The left thigh of a standing wheelchair's user rests on a support that travels 140 mm along the thigh frame while he rises, and it carries half his weight, 589 N. Seen from the chair's centre plane and the knee axis, it sits on a 32 mm wide bar whose middle is 85 mm out and whose top, hollowed to suit, is there 18 mm above the knee axis, square to the thigh, with M4 threads 9 mm to either side at 190, 275, 360 and 520 mm up the thigh. Below lies a fixed cover, hollowed to a 237 mm radius, with its lowest line under the bar's middle and 10 mm above the knee axis. As he sits down, the support also slides over the knee joint's blocks, which lie 122 to 168 mm out and 43 to 155 mm up the thigh, with their tops up to 19 mm above the knee axis. A thigh band's ends, 2 mm thick under 22 × 50 × 4 mm clamps with M4 threads 26 mm apart, attach from below at 284 mm, 26° outward and 8° inward of the lowest line. Fifty are made a year.

The pan has to glide over a hollow cover without touching it, so it takes the same curve. I cut it from 4 mm 5052-H32 sheet, which rolls well, and roll it to 229 mm on the underside. That keeps it 8 mm clear of the cover everywhere. The band and its clamp take 6 mm of this gap. Over the knee blocks the pan itself has 2 mm to spare.

In plan it is 157 × 396 mm and narrows toward the hip. The bar supports only a strip, and the outer side reaches 96 mm beyond it. With the weight spread over 541 cm², bending there is about 50 N mm per mm of length, or 19 MPa, so no stiffening ribs are needed.

Eight countersunk holes fix it to the bar and four hold the clamps, so the thigh pad lies on a smooth face. They are drilled after rolling, in a jig, because rolling would distort them.

The thigh band turns up round the pan's long edges, 13 to 14 mm beyond its screws, and on a square sheet edge the taut webbing would chafe through. So I round the rim to 1.5 mm, above and below, which leaves 1 mm of the sheet's 4 mm straight. The rounding runs all the way round, because a cutter can then follow the flat blank, once on each face, before it is rolled.

The model, in CadQuery:

```python
"""Left seat pan."""

import math
import cadquery as cq

CLEARANCE = {3: 3.4, 4: 4.5, 5: 5.5, 6: 6.6, 8: 9}
SUNK_HEAD = 2.24  # ISO 10642 head, in screw diameters

CLAMP_SCREWS = (-13, 13)
SEAT_PAN_T = 4
SEAT_PAN_EDGE = 1.5  # rounds the rim above and below, to spare the thigh band's webbing
SEAT_PAN_LIFT = 8
SEAT_PAN_FROM = 160
SEAT_PAN_TO = 556
SEAT_PAN = [(40, SEAT_PAN_FROM, 8), (198, SEAT_PAN_FROM, 36), (198, 320, 400), (165, 445, 400), (116, SEAT_PAN_TO, 54), (40, SEAT_PAN_TO, 8)]
SEAT_U, SEAT_PAN_W, SEAT_PAN_R = 85, 10 + SEAT_PAN_LIFT, 237 - SEAT_PAN_LIFT  # of the pan's underside
SLIDER_ROWS = (-9, 9)
SEAT_PAN_SCREWS = [(u, v) for v in (190, 275, 360, 520) for u in SLIDER_ROWS]
THIGH_BAND_V, THIGH_BAND_TURN, THIGH_BAND_TILT = 284, 9, 17

AXIS_W = SEAT_PAN_W + SEAT_PAN_R  # height of the axis that the pan is rolled about
MIDDLE_R = SEAT_PAN_R - SEAT_PAN_T / 2
FINE = 6  # steps along each straight or arc of the rim


def edges_of(corners):
    """The arcs and straights of a closed outline through corners (u, v, radius)."""
    points = [cq.Vector(u, v, 0) for u, v, _ in corners]
    count = len(points)
    sides = [points[(k + 1) % count] - points[k] for k in range(count)]
    turns = [sides[k - 1].getAngle(sides[k]) for k in range(count)]
    backs = [c[2] * math.tan(t / 2) for c, t in zip(corners, turns)]
    out = []
    for k, p in enumerate(points):
        before, after = sides[k - 1].normalized(), sides[k].normalized()
        start, end = p - before * backs[k], p + after * backs[k]
        middle = p + (after - before).normalized() * (backs[k] * math.tan(turns[k] / 4))
        out.append(cq.Edge.makeThreePointArc(start, middle, end))
        out.append(cq.Edge.makeLine(end, p + sides[k] - after * backs[(k + 1) % count]))
    return out


def inset(corners, by, least=5):
    """An anticlockwise outline with each side moved inward."""
    count = len(corners)
    points = [cq.Vector(u, v, 0) for u, v, _ in corners]
    ways = [(points[(k + 1) % count] - points[k]).normalized() for k in range(count)]
    out = []
    for k, (u, v, radius) in enumerate(corners):
        a, b = ways[k - 1], ways[k]
        move = (b - a) * (by / a.cross(b).z)
        out.append((u + move.x, v + move.y, max(radius - by, min(least, radius))))
    return out


def ring(corners, radius):
    """Rows of points along a flat outline, rolled onto a cylinder of this radius."""

    def lay(p):
        angle = p.x / MIDDLE_R
        return cq.Vector(SEAT_U + radius * math.sin(angle), p.y, AXIS_W - radius * math.cos(angle))

    rows = [[lay(edge.positionAt(i / FINE)) for i in range(FINE)] for edge in edges_of(corners)]
    return [row + [rows[(k + 1) % len(rows)][0]] for k, row in enumerate(rows)]


def extended(end, neighbour):
    """The end ring, moved on past its cylinder in line with the ring before it."""
    return [[p + (p - q) for p, q in zip(*rows)] for rows in zip(end, neighbour)]


def level(rows, z):
    return [[cq.Vector(p.x, p.y, z) for p in row] for row in rows]


def skin(rings):
    """A solid ruled through rings from below upward, of which the first and last are level."""
    rims = [[cq.Edge.makeSpline(row, parameters=list(range(FINE + 1))) for row in rows] for rows in rings]
    faces = [cq.Face.makeFromWires(cq.Wire.assembleEdges(rim)) for rim in (rims[0], rims[-1])]
    for low, high in zip(rims, rims[1:]):
        faces += [cq.Face.makeRuledSurface(a, b) for a, b in zip(low, high)]
    return cq.Solid.makeSolid(cq.Shell.makeShell(faces)).fix()


def rolled(flat, edge):
    """A sheet that lies on its cylinder, with its rim rounded to this radius above and below."""
    steps = [(edge * (1 - math.cos(k * math.pi / 8)), edge * (1 - math.sin(k * math.pi / 8))) for k in range(5)]  # inward from the rim, and in from the face
    below = [ring(inset(flat, inward), SEAT_PAN_R - deep) for inward, deep in reversed(steps)]
    above = [ring(inset(flat, inward), SEAT_PAN_R - SEAT_PAN_T + deep) for inward, deep in steps]
    below[0] = extended(below[0], below[1])
    above[-1] = extended(above[-1], above[-2])
    block = skin([level(below[0], 5)] + below + above + [level(above[-1], 70)])
    return (
        cq.Workplane("XZ", origin=(SEAT_U, 0, AXIS_W))
        .circle(SEAT_PAN_R)
        .circle(SEAT_PAN_R - SEAT_PAN_T)
        .extrude(-600)
        .intersect(cq.Workplane(obj=block))
    )


def sunk(at, screw, depth, deeper=0):
    """The tool for a countersunk through hole, downward from this point."""
    r, sink = CLEARANCE[screw] / 2, SUNK_HEAD * screw + 2 * deeper
    return (
        cq.Workplane("XZ")
        .polyline([(0, 0.5), (sink / 2 + 0.5, 0.5), (r, r - sink / 2), (r, -depth - 0.5), (0, -depth - 0.5)])
        .close()
        .revolve(360, (0, 0, 0), (0, 1, 0))
        .translate(at)
    )


def seat_pan_holes():
    """To the bar under the pan, then to the clamps of the thigh band."""
    top = SEAT_PAN_W + SEAT_PAN_T + 0.4
    holes = [sunk((SEAT_U + u, v, top), 4, SEAT_PAN_T + 0.4, 0.3) for u, v in SEAT_PAN_SCREWS]
    for edge in (1, -1):
        angle = THIGH_BAND_TURN + edge * THIGH_BAND_TILT
        for v in CLAMP_SCREWS:
            hole = sunk((SEAT_U, THIGH_BAND_V + v, SEAT_PAN_W + SEAT_PAN_T), 4, SEAT_PAN_T)
            holes.append(hole.rotate((SEAT_U, 0, AXIS_W), (SEAT_U, 1, AXIS_W), -angle))
    return holes


# its outline as cut, from the lowest line of the cylinder that it lies on
flat = [(MIDDLE_R * math.asin((u - SEAT_U) / SEAT_PAN_R), v, corner) for u, v, corner in SEAT_PAN]

pan = rolled(flat, SEAT_PAN_EDGE)
for hole in seat_pan_holes():
    pan = pan.cut(hole)

result = pan
```
